The robot hand's thumb has two links. This piece is the outer half of the first one and holds the joint for the thumb's end. A single piece is wanted.

With the end joint's axis as datum, the inner half meets it 24 mm down on a flat oval face, 23.8 × 21.4 mm, with two 2 mm pins 7.1 mm each side of centre. The closing line passes that face 2.6 mm to the palm side and the opening line 3.8 mm to the back.

The end link's tongue is 10.6 mm thick and bored 3.2 mm for an M3 screw. It reaches 6.7 mm below the axis, with a square back and a 30° mitre on the palm side. Its 5 mm groove holds a drum of 2.8 mm radius. The link is 20.8 mm wide and 19.6 mm deep.

The thumb's end folds 75° and stops there. Lines are 0.8 mm thick; the closing one pulls 49 N, and 91 N if the motor stalls. No screw end should stand out sideways to catch a visitor's glove.

Since the tongue brings 30° of the 75° stop, the fork's floor must slope by the other 45°. The floor lies 7.0 mm below the axis, 0.3 mm clear of the tongue, and its flat part stops the link when straight.

The slot is 11.2 mm wide. At 20.8 mm overall, in line with the end link, each cheek is 4.8 mm thick, 4.1 mm at the spot face. That is ample: 45.5 N on 3 × 4.1 mm is 3.7 MPa at stall. An M3 × 20 set screw threads into both cheeks and ends within the width, so no screw end stands out.

The palm side is cut flat for 9.9 mm below the axis to let the link fold in, then blends into the oval, which widens toward the joint face. The closing hole flares with a 2.4 mm radius across the tongue's 5 mm groove.

As a one-off I print it in PETG, standing on the joint face with the cheeks up, and drill the pivot and pin holes.

The part in CadQuery (millimetres):

```python
"""Thumb first fork. The origin lies on the thumb's knuckle axis, 38 mm below the end joint's axis; z runs toward the tip, and the palm side is -y."""

from math import radians, sqrt, tan
import cadquery as cq

GAP = 0.3  # clearance of printed faces
GLUE = 0.1  # bond line round dowels
LEAD_IN = 0.3  # chamfer at the mouths of bores
FAR = 30  # reach of a cut that runs out of the piece
LINE_D = 0.8  # tendon: smooth coated polyethylene braid, 90 kg fishing line, which stretches 0.3 % at the rated pull
FLARE_R, FLARE_L = 3 * LINE_D, 3.4  # radius and length of a bell mouth, wherever a line turns as it leaves a hole
FORK_PILOT = 2.5
PASSAGE = 1.8  # room round the drum in a tongue
LINE_HOLE_D = 2
LINE_SHIFT = 0.6  # the opening hole lies so far outside a drum's radius, the closing hole so far inside, under a thick lip
THROAT, KNUCKLE_THROAT = 2.3, 3.2  # a bell mouth begins so far behind a groove's end, and behind a knuckle fork's floor
CHEEK_BLEND = 6  # between the flat on a fork's palm side and its ramp
DOWEL_D, DOWEL_L = 2, 6  # two in each glued seam
SEAM_BEVEL = 0.3  # on each glue face, which lies on the printer's bed
DOWEL_SPREAD = 0.3  # of the width, each side
SPOT_D = 6.6
SPOT_DEPTH = 0.7
MITRE = 45  # of a fork's floor; the tongue's mitre makes up the rest of the bend, and the two meet as the stop
SKIN = [(-8, 22.4, 17.2), (0, 23, 17.8), (7, 23.4, 20), (14, 23.8, 21.4), (22, 21.8, 20.6), (30, 20.8, 19.8), (38, 20.8, 19.6), (46, 20.8, 19.6), (54, 20.4, 19.4)]
KNUCKLE_HUB, KNUCKLE_DRUM = 5.1, 3.4
AT, CHEEK, HUB, DRUM, TONGUE, SIDE = 38, 8, 6.7, 2.8, 10.6, -1  # the end joint's hinge
SEAM = 14
GROOVE = 5

girth = {z: (width, depth) for z, width, depth in SKIN}  # width and depth of the digit at z

# How far from each pivot the closing line's bell mouth begins
knuckle_throat = KNUCKLE_HUB + GAP + KNUCKLE_THROAT
throat = max(HUB + GAP, DRUM + PASSAGE) - GAP + THROAT


def line_spot(side, z):
    """The middle of a line's hole at z: it runs straight from each hinge to the next."""
    start, end = knuckle_throat, AT - throat
    depth = KNUCKLE_DRUM + side * LINE_SHIFT
    return cq.Vector(0, side * (depth + (DRUM - KNUCKLE_DRUM) * (z - start) / (end - start)), z)


def bell_mouth(d, width):
    """The flared end of a line's hole, along z from its throat at the origin; in a hinge it is only as wide as the groove."""
    r, s = d / 2 + FLARE_R, FLARE_R * sqrt(0.5)
    return (
        cq.Workplane("XZ")
        .moveTo(d / 2, 0)
        .threePointArc((r - s, s), (r, FLARE_R))
        .lineTo(r, FLARE_L)
        .lineTo(0, FLARE_L)
        .lineTo(0, 0)
        .close()
        .revolve(360, (0, 0, 0), (0, 1, 0))
        .intersect(cq.Workplane().box(width, FAR, FAR))
    )


def skin():
    """The outside of the digit from its knuckle to the cap."""
    sections = [
        cq.Wire.makeEllipse(width / 2, depth / 2, cq.Vector(0, 0, z), cq.Vector(0, 0, 1), cq.Vector(1, 0, 0))
        for z, width, depth in SKIN
    ]
    return cq.Workplane(obj=cq.Solid.makeLoft(sections))


def fork_cuts():
    """Rounds the cheeks, opens the slot, and bores and spot-faces for the screw."""
    r, floor = CHEEK, HUB + GAP
    width, depth = girth[AT]
    flat = depth / 2 + 1.5
    # Square to the pivot: x toward the back, y along the digit toward the seam
    plane = cq.Plane(origin=(0, 0, AT), xDir=(0, 1, 0), normal=(-1, 0, 0))
    cheeks = (
        cq.Workplane(plane)
        .workplane(offset=-FAR)
        .moveTo(0, -r)
        .threePointArc((-r * sqrt(0.5), -r * sqrt(0.5)), (-r, 0))
        .lineTo(-r, flat)
        .lineTo(-r - 4, flat + 8)
        .lineTo(-FAR, flat + 8)
        .lineTo(-FAR, -FAR)
        .lineTo(FAR, -FAR)
        .lineTo(FAR, -r)
        .close()
        .extrude(2 * FAR)
        .edges(cq.selectors.NearestToPointSelector((0, -r, AT - flat)))
        .fillet(CHEEK_BLEND)
    )

    rise = floor + 8 * tan(radians(MITRE))
    mouth, tip = TONGUE / 2 + GAP, AT + r
    slot = (
        cq.Workplane(plane)
        .polyline([(FAR, -FAR), (FAR, floor), (-HUB, floor), (-HUB - 8, rise), (-FAR, rise), (-FAR, -FAR)])
        .close()
        .extrude(mouth, both=True)
    )
    lead_in = (  # lead-in for the tongue
        cq.Workplane("XZ")
        .polyline([(-mouth - 1.5, tip + 1), (mouth + 1.5, tip + 1), (mouth - 0.5, tip - 1), (0.5 - mouth, tip - 1)])
        .close()
        .extrude(FAR / 2, both=True)
    )

    screw_plane = cq.Plane(origin=(0, 0, AT), xDir=(0, 1, 0), normal=(SIDE, 0, 0))
    pilot = cq.Workplane(screw_plane).circle(FORK_PILOT / 2).extrude(FAR, both=True)
    spot_face = cq.Workplane(screw_plane).workplane(offset=SPOT_DEPTH - width / 2).circle(SPOT_D / 2).extrude(-FAR)
    return [cheeks, slot, lead_in, pilot, spot_face]


# One printed half of a segment, from a glued seam to a fork
half = (
    skin()
    .intersect(cq.Workplane(origin=(0, 0, SEAM)).box(FAR, FAR, AT - SEAM + CHEEK + 2, centered=(True, True, False)))
    .faces("<Z")
    .chamfer(SEAM_BEVEL)
)
for cut in fork_cuts():
    half = half.cut(cut)

for side, mouth in ((-1, throat), (1, DRUM + 0.2)):  # the opening line runs straight from drum to drum
    start, end = line_spot(side, AT - mouth), line_spot(side, SEAM - 1)
    plane = cq.Plane(origin=start, xDir=(1, 0, 0), normal=start - end)
    half = half.cut(cq.Workplane(plane).circle(LINE_HOLE_D / 2).extrude(-(end - start).Length))
    if side < 0:
        half = half.cut(cq.Workplane(obj=bell_mouth(LINE_HOLE_D, GROOVE).val().moved(plane.location)))

# Dowel holes
dowel_x = round(DOWEL_SPREAD * girth[SEAM][0], 1)
result = (
    half.faces("<Z")
    .workplane(origin=(0, 0, SEAM))
    .pushPoints([(-dowel_x, 0), (dowel_x, 0)])
    .cskHole(DOWEL_D + 2 * GLUE, DOWEL_D + 2 * (GLUE + LEAD_IN), 90, DOWEL_L / 2 + GLUE)
)
```
